Under a wafer-edge sensing tower sits the piece that joins it to the instrument's top plate and holds the light receiver. The datum is the tower's axis on the top plate, with +y toward the wafer. The tower's foot, 72 mm across, has M3 threads on a 66 mm circle at 230, 255, 285 and 310 degrees and a 3 mm dowel at 270. The top plate has M3 threads at (±31.8, 26.7), clearance holes at (±29, -14), dowel holes at (±29, 8) and an opening of 48 x 68 mm centred on (0, 3). A 28 mm wide beam, centred on (0, 12) along y, passes a 35 x 1 mm filter to a sensor 10.2 x 41.6 x 3.9 mm, whose board screws on at 37 x 38 mm. A lamp lead with a 5.7 x 4.8 mm plug comes down near (0, -26). The wafer passes 13.5 mm above the top plate. The tower weighs under 1 kg; 300 a year.

The flange must set tower and sensor to each other, so one milled 6061 plate carries both. It is 10 mm thick, with a 1 mm pad for the tower's foot. The wafer then has 2.5 mm below it.

From above come the outline, the pad and a filter seat 35.2 mm across and 1.1 mm deep, which sinks the glass just below the pad. From below, a 29 x 44 mm pocket, 5 mm deep, leaves 1.1 mm over the sensor. The two are joined by a 6 x 32 mm slot, 2 mm longer than the beam at each end; the 4.9 mm floor between them keeps out stray light. A 10 x 5.8 mm slot passes the lamp's plug.

The tower's screws come from below, in counterbores 5 mm deep, so its outside stays clean. In front, the outline swells from R38 to R46 to make room for two screws beside the tower. Their heads lie 0.5 mm below the surface, out of the wafer's way. At the back there is no such room, so two threads take screws from under the top plate.

The part in OpenSCAD (millimetres):

```openscad
// Tower flange.

$fn = 96;
FINE = 360;  // for the large radii
eps = 0.01;

PITCH = [[2, 0.4], [2.5, 0.45], [3, 0.5], [4, 0.7], [5, 0.8]];  // ISO 261 coarse
CLEAR = [[2, 2.4], [2.5, 2.9], [3, 3.4], [4, 4.5]];  // ISO 273 medium
CBORE = [[3, 6.5], [4, 8]];  // for ISO 4762 heads
DOWEL_DEEP = 5;
// drilled, reamed for the press, reamed for the piece that is set on
DOWEL_DRILL = 2.8;
DOWEL_TIGHT = 2.98;
DOWEL_EASY = 3.03;
LEAD_IN = 0.5;
BEAM_AT = [0, 12];  // the optics stand off the tower's axis, toward the spindle that turns the wafer (+y), and reach the rim of a 150 mm wafer
TOWER_D = 72;
TOWER_BORE = 60;
TOWER_WALL_R = (TOWER_D + TOWER_BORE) / 4;
FLANGE_T = 10;
FLANGE_PAD = 1;
FLANGE_R = 38;
FLANGE_FRONT_R = 46;
FLOOR_T = FLANGE_T + FLANGE_PAD;
LEAD_R = 25.8;
LEAD_HOLE = [10, 5.8];
WINDOW_D = 35;
WINDOW_T = 1;
BEAM_SLOT = [6, 32];
CCD_POCKET = [29, 44];
CCD_POCKET_R = 3.5;
CCD_POCKET_DEEP = 5;

function polar(radius, angles) = [for (a = angles) radius * [cos(a), sin(a)]];
function grid(wide, high, at = [0, 0]) =
    [for (i = [-1, 1], k = [-1, 1]) at + [i * wide / 2, k * high / 2]];

FLANGE_SCREWS = polar(41.5, [40, 140]);
FLANGE_UNDER = [[-29, -14], [29, -14]];
FLANGE_DOWELS = [[-29, 8], [29, 8]];
TOWER_SCREWS = polar(TOWER_WALL_R, [230, 255, 285, 310]);
TOWER_DOWEL = polar(TOWER_WALL_R, [270]);
CCD_HOLES = grid(37, 38, BEAM_AT);
FLANGE_SINK = 3.5;
TOWER_SINK = 5;

// Holes are drawn upward from z = 0: under() sets them in the bottom face,
// over() turns them down into a face at z.
module under(points) {
    for (p = points) translate(p) children();
}

module over(points, z) {
    for (p = points) translate([p.x, p.y, z]) mirror([0, 0, 1]) children();
}

module drilled(d, deep = FLOOR_T + eps) {
    translate([0, 0, -eps]) cylinder(h = deep + eps, d = d);
}

// A thread at its major diameter, drilled three pitches deeper.
module tapped(d, deep) {
    pitch = lookup(d, PITCH);
    drilled(d, deep);
    drilled(d - pitch, deep + 3 * pitch);
}

// A dowel hole with its lead-in; a blind one is drilled 1 mm deeper.
module reamed(d, deep = 0) {
    if (deep > 0) {
        drilled(d, deep);
        drilled(DOWEL_DRILL, deep + 1);
    } else {
        drilled(d);
    }
    translate([0, 0, -eps])
        cylinder(h = 0.3 + eps, r1 = d / 2 + 0.3 + eps, r2 = d / 2);
}

module counterbored(d, sink) {
    drilled(lookup(d, CLEAR));
    drilled(lookup(d, CBORE), sink);
}

// A rounded rectangle, cut from the bottom face.
module pocket(at, size, radius, deep) {
    translate([at.x, at.y, -eps])
        linear_extrude(deep + eps)
            hull()
                for (p = grid(size.x - 2 * radius, size.y - 2 * radius))
                    translate(p) circle(radius);
}

module flange_outline() {
    offset(r = 3) offset(delta = -3)
        intersection() {
            circle(FLANGE_FRONT_R, $fn = FINE);
            union() {
                circle(FLANGE_R, $fn = FINE);
                translate([-FLANGE_R, 0]) square([2 * FLANGE_R, FLANGE_FRONT_R + 1]);
            }
        }
}

module flange_body() {
    hull() {
        linear_extrude(FLANGE_T - LEAD_IN) flange_outline();
        linear_extrude(FLANGE_T) offset(delta = -LEAD_IN) flange_outline();
    }
    cylinder(h = FLOOR_T, d = TOWER_D, $fn = FINE);
}

difference() {
    flange_body();
    over(FLANGE_SCREWS, FLANGE_T) counterbored(3, FLANGE_SINK);
    over([BEAM_AT], FLOOR_T) drilled(WINDOW_D + 0.2, WINDOW_T + 0.1, $fn = 180);
    pocket(BEAM_AT, BEAM_SLOT, BEAM_SLOT.x / 2, FLOOR_T + eps);
    pocket([0, -LEAD_R], LEAD_HOLE, LEAD_HOLE.y / 2, FLOOR_T + eps);
    pocket(BEAM_AT, CCD_POCKET, CCD_POCKET_R, CCD_POCKET_DEEP);
    under(TOWER_SCREWS) counterbored(3, TOWER_SINK);
    under(FLANGE_UNDER) tapped(3, 7);
    under(CCD_HOLES) tapped(2.5, 5.5);
    under(FLANGE_DOWELS) reamed(DOWEL_TIGHT, DOWEL_DEEP);
    under(TOWER_DOWEL) reamed(DOWEL_EASY);
}
```
